- Closes the rear end of a 127 mm bore air cylinder, admits air and houses the rear cushion. Air reaches 17.2 bar.
- Datum: rear face, on the axis, measuring forward.
- Tube (127.05 mm inside, 133.35 outside) seats at 36, sealed inside by an AS568-048 O-ring; the piston stops at 40.5.
- A 31.7 mm spear comes back to 6.5, through a floating seal, 44.45 mm over its ribs and 4.8 thick, held by a 47.3 mm washer 1.5 thick and a retaining ring for a 1-7/8 in bore.
- A needle from the right, seen from the tube, throttles the cushion air: 12.6 mm head with an AS568-012 O-ring, 3/8-24 thread, 50° cone, 36.1 long, three turns, kept in by a 14 mm bore ring.
- 1/2 NPT fitting on top at 17.2; no taper tap.
- Two 5/8-11 screws below at 14.3, 68.3 apart; mounting face 69.67 under the axis.
- Four 1/2 in tie rods, 104.1 mm square, 19.7 kN each.
- 300 a year.

Everything here is stacked in depth between the rear face and the piston's stop. A 6 mm floor closes the cap; under 17.2 bar it bends at about 0.75 × 1.72 × (19.05/6)² = 13 MPa. The spear's nose stops 0.5 mm short of it.

The 38.1 mm chamber runs from 6 to 25, and the 14.3 mm port drilling opens into it between 10.1 and 24.3. Next comes a 3 mm wall bored 33 mm, which carries the seal's flat face. The seal drops into a 44.45 mm seat, 5.6 mm deep, so it has 0.8 mm to float. The washer's 47.6 mm seat and the ring groove follow.

Plate of 6061-T6 is milled to a 139.7 mm square. Pilot and chamber are then turned in one chucking, to keep the spear central in its seal. The port gets a 1/2-14 NPSF thread, which is straight and takes NPT fittings. Black anodising finishes it.

The model, in FreeCAD:

```python
"""Cap."""

import FreeCAD as App
import Part
from FreeCAD import Vector
from math import radians, tan

inch = 25.4
edge_break, small_break = 0.5, 0.3
drill_point = 140
bore = 5 * inch
square = 5.5 * inch
corner_r = 0.8
axis_height = 69.67  # NFPA MS4, above the mounting face
over_covers = 20.5 * inch
cap_t = 36
tie_square = 104.1
tie_hole = 33 / 64 * inch
cord_depth, cord_width = 1.4, 2.4
pilot_d, pilot_length = bore - 0.08, 4.5
pilot_lead, lead_angle = 0.5, 30
pilot_groove_d, pilot_groove_at = bore - 2 * cord_depth, 0.5
recess_d, recess_depth = 105, 1
chamber_d = 1.5 * inch
cushion_groove_d, cushion_groove_w = 1.75 * inch, 5.6
backing_d, backing_t = 33, 3  # the wall that carries a cushion seal's whole flat face
cap_floor = 6
washer_seat_d = 1.875 * inch
washer_t = 1.5
washer_end_play = 0.15
seal_ring_groove_d = 50.5
seal_ring_groove_w = 1.75
cap_lip = 2.5
port_span = 479.4
head_port_at = 24.1
cap_port_at = over_covers - head_port_at - port_span
port_thread = 20.9
port_thread_depth = 18  # a fitting is hand tight at 5.4, and wrench tight three turns on at 10.8
port_drill, port_drill_depth = 18.45, 23  # 0.2 over the usual 23/32 in, to ease the tap's cut
passage_d, passage_depth = 9 / 16 * inch, 58
mount_across, mount_span = 68.3, 479.4
head_mount_at = 27
cap_mount_at = over_covers - head_mount_at - mount_span
mount_thread = 5 / 8 * inch
mount_depth = 23.8
mount_drill, mount_drill_depth = 17 / 32 * inch, 31
cap_needle_at = cap_port_at
needle_bore, needle_bore_depth = inch / 2, 15
needle_thread = 3 / 8 * inch
needle_thread_depth, needle_drill, needle_drill_depth = 30.5, 8.5, 38
seat_d, seat_hole_depth = 7 / 32 * inch, 53.5
bypass_d, bypass_depth = 6, 34.5
needle_ring_bore, needle_ring_bore_depth, needle_lead = 14, 3.5, 1
needle_ring_groove_d = 14.6
needle_ring_groove_w = 1.1
needle_ring_at = 1.6
seat_depth = needle_drill_depth + (needle_drill - seat_d) / 2 / tan(radians(drill_point / 2))
seal_ring_groove_at = cap_t + pilot_length - recess_depth - cap_lip - seal_ring_groove_w
washer_seat_at = seal_ring_groove_at - washer_t - washer_end_play
cap_groove_at = washer_seat_at - cushion_groove_w
cap_backing_at = cap_groove_at - backing_t


def round_piece(*corners):
    """A round piece about the z axis, from the (diameter, z) corners of half its section."""
    points = [Vector(d / 2, 0, z) for d, z in corners]
    half = Part.Face(Part.makePolygon(points + points[:1]))
    return half.revolve(Vector(0, 0, 0), Vector(0, 0, 1), 360)


def placed(shape, point, direction):
    """The shape with its origin at the point and its z axis along the direction."""
    turn = App.Rotation(Vector(0, 0, 1), direction)
    return shape.transformed(App.Placement(point, turn).toMatrix())


def flare(length, angle):
    """What a cone of that half angle gains in diameter over its length."""
    return 2 * length * tan(radians(angle))


def tapped_hole(thread, depth, drill, drill_depth, angle=drill_point):
    """A countersunk blind tapped hole, down from z = 0."""
    point = drill / 2 * tan(radians(90 - angle / 2))
    return round_piece((0, 0), (thread + 2 * edge_break, 0), (thread, -edge_break), (thread, -depth),
                       (drill, -depth), (drill, -drill_depth), (0, -drill_depth - point))


def square_block(thickness):
    """The cap's block with its tie rod holes; the mounting face is toward -y."""
    block = Part.makeBox(square, square / 2 + axis_height, thickness, Vector(-square / 2, -axis_height, 0))
    block = block.makeFillet(corner_r, [e for e in block.Edges if e.BoundBox.ZLength > thickness / 2])
    block = block.makeChamfer(edge_break, [e for e in block.Edges if e.BoundBox.ZLength < thickness / 2])
    # The holes' chamfers are small, to leave the nuts their seat
    hole = round_piece((0, 0), (tie_hole + 2 * small_break, 0), (tie_hole, small_break),
                       (tie_hole, thickness - small_break), (tie_hole + 2 * small_break, thickness), (0, thickness))
    for x in (-tie_square / 2, tie_square / 2):
        for y in (-tie_square / 2, tie_square / 2):
            block = block.cut(hole.translated(Vector(x, y, 0)))
    return block


def port_hole():
    hole = tapped_hole(port_thread, port_thread_depth, port_drill, port_drill_depth)
    passage = Part.makeCylinder(passage_d / 2, passage_depth, Vector(0, 0, -passage_depth))
    return hole.fuse(passage).removeSplitter()


def needle_hole():
    """The O-ring passes clear of the retaining ring's groove, and a cone leads it into its own bore."""
    return round_piece((0, 0), (needle_ring_bore + 2 * edge_break, 0), (needle_ring_bore, -edge_break),
                       (needle_ring_bore, -needle_ring_at), (needle_ring_groove_d, -needle_ring_at),
                       (needle_ring_groove_d, -needle_ring_at - needle_ring_groove_w),
                       (needle_ring_bore, -needle_ring_at - needle_ring_groove_w),
                       (needle_ring_bore, -needle_ring_bore_depth),
                       (needle_bore + flare(needle_lead, lead_angle), -needle_ring_bore_depth),
                       (needle_bore, -needle_ring_bore_depth - needle_lead),
                       (needle_bore, -needle_bore_depth), (needle_thread, -needle_bore_depth),
                       (needle_thread, -needle_thread_depth), (needle_drill, -needle_thread_depth),
                       (needle_drill, -needle_drill_depth), (seat_d, -seat_depth),
                       (seat_d, -seat_hole_depth), (0, -seat_hole_depth))


def cover_body(thickness, port_at, mount_at, needle_at, needle_side):
    """The cap but for its chamber and the seats in front of it. z runs from the rear face toward the tube, and the port faces +y."""
    top = thickness + pilot_length
    groove_at = thickness + pilot_groove_at
    # Tube pilot with its O-ring groove; the piston lands on the rim round the recess
    pilot = round_piece((0, thickness), (pilot_d, thickness), (pilot_d, groove_at), (pilot_groove_d, groove_at),
                        (pilot_groove_d, groove_at + cord_width), (pilot_d, groove_at + cord_width),
                        (pilot_d, top - pilot_lead), (pilot_d - flare(pilot_lead, lead_angle), top),
                        (recess_d + 2 * recess_depth, top), (recess_d, top - recess_depth), (0, top - recess_depth))
    cover = square_block(thickness).fuse(pilot).removeSplitter()
    cover = cover.cut(placed(port_hole(), Vector(0, square / 2, port_at), Vector(0, 1, 0)))
    mount_hole = tapped_hole(mount_thread, mount_depth, mount_drill, mount_drill_depth)
    for side in (-1, 1):
        cover = cover.cut(placed(mount_hole, Vector(side * mount_across / 2, -axis_height, mount_at), Vector(0, -1, 0)))
    cover = cover.cut(placed(needle_hole(), Vector(needle_side * square / 2, 0, needle_at), Vector(needle_side, 0, 0)))
    # Bypass from the piston's side to the needle
    bypass = Part.makeCylinder(bypass_d / 2, top - needle_at,
                               Vector(needle_side * (square / 2 - bypass_depth), 0, needle_at))
    return cover.cut(bypass)


floor = cap_t + pilot_length - recess_depth
cap = cover_body(cap_t, cap_port_at, cap_mount_at, cap_needle_at, 1)
# Chamber for the spear, the wall that backs the cushion seal, and seats for seal and washer
chamber = round_piece((0, cap_floor), (chamber_d, cap_floor), (chamber_d, cap_backing_at),
                      (backing_d, cap_backing_at), (backing_d, cap_groove_at - small_break),
                      (backing_d + 2 * small_break, cap_groove_at),
                      (cushion_groove_d, cap_groove_at), (cushion_groove_d, washer_seat_at - small_break),
                      (cushion_groove_d + 2 * small_break, washer_seat_at),
                      (washer_seat_d, washer_seat_at), (washer_seat_d, seal_ring_groove_at),
                      (seal_ring_groove_d, seal_ring_groove_at),
                      (seal_ring_groove_d, seal_ring_groove_at + seal_ring_groove_w),
                      (washer_seat_d, seal_ring_groove_at + seal_ring_groove_w),
                      (washer_seat_d, floor - edge_break), (washer_seat_d + 2 * edge_break, floor), (0, floor))
cap = cap.cut(chamber).removeSplitter()

result = cap
Part.show(result)
```
